The flooded nose of an underwater vehicle needs about 0.4 kg of lift behind its camera, down to 50 m. The block goes in from the rear and rests against a rib, the datum, where the shell's inside is 162 mm wide and reaches 38 mm above and 47 mm below the hull's axis; 62 mm further back it has widened to 166 × 110 mm. Near that rear end, screw bosses slide past on both flanks, 11 mm below the axis; they reach in to 77 mm from the middle. An M5 thread in the rib's boss, 37 mm below the axis, can hold the block. Three leads of 4 mm with 15 mm plugs pass through, one at the middle, 16 mm below the axis, and two 28 mm either side, 4 mm above it; each has 120 mm of slack to stow. Ten are built a year.

The nose widens toward the rear, where the block goes in. A prism with the outline of the narrow end therefore slides home, and can be milled from one side. It is cut from rigid closed-cell foam, which holds its volume at 50 m.

At the rib, the outline stays 0.8 mm inside the shell: about 160 mm wide, 83 mm high and 62 mm long. Shallow notches in the flanks clear the two bosses.

Each lead gets an upright window, 18 mm wide and 40 mm high. Its plug passes through, and the slack folds into one loop inside. The windows leave 10 mm of foam between them.

A 6 mm hole takes one long M5 screw into the rib's boss, so the block comes out again when a lead must be changed. About half a litre of foam remains. At 100 kg/m³ that lifts a little over 0.4 kg.

CAD program (CadQuery, mm):

```python
"""Nose float. z = 0 is its rear end, and the rib is at z = 62; the block's x points to port, its y up from the hull's axis."""

import math
import cadquery as cq

HULL = [  # x, half width, ridge line, keel, height of the widest line, rise of the ridge, fullness of the back
    (66, 73, 24, -30, -4, 1, 3.4),
    (72, 79, 29, -35, -4, 1, 3.3),
    (88, 84, 34, -41, -4, 2, 3.0),
    (150, 87, 50, -55, -2, 8, 2.6),
    (212, 89, 64, -67, 0, 12, 2.7),
    (257, 90, 70, -71, 1, 14, 2.9),
    (300, 90, 73, -73, 2, 15, 3.1),
    (342, 90, 74, -74, 3, 16, 3.2),
    (815, 90, 74, -74, 3, 16, 3.2),
    (860, 88, 68, -69, 2, 17, 3.1),
    (920, 87, 57, -62, 0, 18, 3.0),
    (980, 85, 43, -52, -3, 16, 2.8),
    (1037, 81, 27, -38, -4, 10, 2.5),
    (1060, 76, 19, -29, -4, 6, 2.3),
    (1072, 71, 11, -20, -4, 3, 2.3),
    (1077, 65, 3, -11, -4, 1, 2.3),
]
NOSE_SEAM = 920
LAP = 16
NOSE_ANGLES = (-10, -90, -170)
NOSE_RIB_X = 985
NOSE_BOSS_Z = -37
FRONT_PORTS = {"camera": (0, -16), "port lamp": (28, 4), "starboard lamp": (-28, 4), "light": (17, 37), "antenna": (-17, 37)}
FLOAT_INSET = 4.8
NOTCH_R = 16
NOTCH_DEPTH = 8.7
NOSE_FLOAT_L = 62
FLOAT_HOLE = 6
NOSE_WAYS = [FRONT_PORTS[name] for name in ("camera", "port lamp", "starboard lamp")]
NOSE_POCKET = (18, 40)
NOSE_POCKET_Z = -6


def polar(radius, angle):
    return radius * math.cos(math.radians(angle)), radius * math.sin(math.radians(angle))


def hull_row(x):
    """The hull's sizes at x, on curves that pass through the rows and never overshoot them."""
    rates = [[(v - u) / (b[0] - a[0]) for u, v in zip(a, b)] for a, b in zip(HULL, HULL[1:])]
    slopes = [rates[0], *([2 * p * q / (p + q) if p * q > 0 else 0 for p, q in zip(a, b)] for a, b in zip(rates, rates[1:])), rates[-1]]
    k = min(max(sum(row[0] <= x for row in HULL) - 1, 0), len(HULL) - 2)
    h = HULL[k + 1][0] - HULL[k][0]
    t = (x - HULL[k][0]) / h
    return [(1 + 2 * t) * (1 - t) ** 2 * a + t * (1 - t) ** 2 * h * p + t * t * (3 - 2 * t) * b + t * t * (t - 1) * h * q
            for a, b, p, q in zip(HULL[k], HULL[k + 1], slopes[k], slopes[k + 1])][1:]


def skin_point(x, angle, inset=0):
    """A point of the skin, or of a surface inside it: an elliptic belly under a full back with a ridge. 0 is port, 90 the ridge."""
    half, top, keel, mid, rise, n = hull_row(x)
    side_in, top_in, keel_in = (inset * math.hypot(1, b - a) for a, b in zip(hull_row(x - 0.5)[:3], hull_row(x + 0.5)[:3]))
    half, high, deep = half - side_in, top - top_in - mid, mid - keel - keel_in
    across, up = polar(1, angle)
    if up < 1e-9:
        return cq.Vector(x, half * across, mid + deep * up)
    inner, outer = 0.5, 1.5
    for _ in range(32):
        k = (inner + outer) / 2
        y = k * abs(across)
        inner, outer = (k, outer) if y < 1 and k * up * high < (high - rise) * (1 - y ** n) ** (1 / n) + rise * (1 - y) else (inner, k)
    return cq.Vector(x, half * inner * across, mid + high * inner * up)


def on_skin(x, angle):
    """A place on the skin, with z pointing out."""
    normal = (skin_point(x, angle + 1) - skin_point(x, angle - 1)).cross(skin_point(x + 1, angle) - skin_point(x - 1, angle))
    return cq.Plane(origin=skin_point(x, angle), normal=normal)


def hull_outline(x, inset):
    """The section at x in arcs, for flat pieces that stand across the hull."""
    points = [(p.y, p.z) for p in (skin_point(x, angle, inset) for angle in range(-90, 271, 15))]
    outline = cq.Workplane("XY").moveTo(*points[0])
    for middle, end in zip(points[1::2], points[2::2]):
        outline = outline.threePointArc(middle, end)
    return outline.close()


def boss_notches(spots):
    """Room for the side bosses that slide past the float."""
    centres = [spot.toWorldCoords((0, 0, NOTCH_R - NOTCH_DEPTH)) for spot in spots if abs(spot.origin.y) > 1]
    return cq.Workplane("XY").pushPoints([(p.y, p.z) for p in centres]).circle(NOTCH_R)


NOSE_SPOTS = [on_skin(NOSE_SEAM + LAP / 2, angle) for angle in NOSE_ANGLES]

pockets = (
    cq.Workplane("XY")
    .pushPoints([(y, NOSE_POCKET_Z) for y, _ in NOSE_WAYS])
    .slot2D(*NOSE_POCKET[::-1], angle=90)
    .extrude(NOSE_FLOAT_L)
)
hole = cq.Workplane("XY").center(0, NOSE_BOSS_Z).circle(FLOAT_HOLE / 2).extrude(NOSE_FLOAT_L)

block = (
    hull_outline(NOSE_RIB_X, FLOAT_INSET)
    .extrude(NOSE_FLOAT_L)
    .cut(boss_notches(NOSE_SPOTS).extrude(NOSE_FLOAT_L))
    .cut(pockets)
    .cut(hole)
)

result = block
```
